We need a seal for the forearm roll joint of a small robot arm. It keeps dust out of the gear's bearing and grease in.

Datum: the elbow's flat front face, z = 0, with z pointing to the forearm. The elbow has a 92 mm bore, 18 mm deep, and its face is flat out to 112 mm diameter. The forearm's rear face turns at z = 4. A smooth steel gear ring, 70 mm in diameter, turns with the forearm and is exposed from z = -2 to z = 4.

Inside the bore, the gear's fixed 90 mm ring ends at z = -3. Screw heads stand on it up to z = 0, between radii 39.2 and 44.8 mm.

The joint turns ±200° at up to 450°/s, indoors, with mineral grease on the inner side. 800 a year.

The seal has to hold itself in the elbow and rub on the turning ring, within a 4 mm gap. One piece of NBR does both: it stands the grease, and the rubbing speed is only 7.85 rad/s × 0.035 m = 0.27 m/s.

A thin collar reaches 4 mm into the bore. It is 92.4 to 92.6 mm across when free, so the 92 mm bore squeezes it and no fastener is needed. Its wall is about 1 mm. That passes just outside the screw heads, and over the last millimetre it fills the 1 mm gap round the 90 mm ring. Both stand still in the elbow, so a touch does no harm. A rim out to 108 mm lies on the elbow's face and sets the depth.

The rim runs on inward to radius 39 mm. Its underside clears the screw heads by about 0.5 mm. The top is flat at z = 3.2, which leaves 0.8 mm to the forearm. From there a lip 0.8 mm thick slopes toward the gear, from z = 2 at radius 38.5 mm to its edge at z = 0. Its free bore is 69 mm, so the 70 mm ring stretches it by 1.4%.

A flat lip, 1.2 mm thick at a free bore of 68 mm, would lose that gap once it is on the ring. The bore holds such a lip's root, so the ring shortens the 12 mm between them by 1 mm, and so thin a lip tips up. Even if the rubber took half of that by squashing, the edge would rise by √(11.5² − 11²) = 3.4 mm and rub on the turning forearm.

The sloping lip tips the other way. It is 4.5 mm long, and the ring leaves it 3.5 mm across, so its edge swings down to √(4.5² − 3.5²) = 2.8 mm below its root. That is about z = -0.8, still on the ring and inside the screw heads. The seal goes on over a tapered sleeve, because the lip's edge goes first.

All walls taper toward the elbow side, so a plain two-part mould releases it.

CAD program (CadQuery, mm):

```python
"""J4 seal."""

import cadquery as cq

od, spline_d = 90, 70


def make_j4_seal():
    """A moulded lip that rubs on the circular spline, with a pilot in the elbow's bore; drawn free."""
    pilot, lip = od / 2 + 1, spline_d / 2 - 0.5
    # The lip slopes toward the gear, so the spline swings its edge that way and not against the forearm
    return (
        cq.Workplane("XZ")
        .polyline([(pilot - 0.8, -4), (pilot + 0.2, -4), (pilot + 0.3, 0), (pilot + 7.9, 0), (pilot + 8, 3.2), (lip + 4.5, 3.2),
                   (lip + 4, 2), (lip, 0), (lip + 0.4, -0.7), (lip + 4.4, 1.3), (pilot - 0.9, 0.5)])
        .close()
        .revolve(360, (0, 0, 0), (0, 1, 0))
    )


result = make_j4_seal()
```
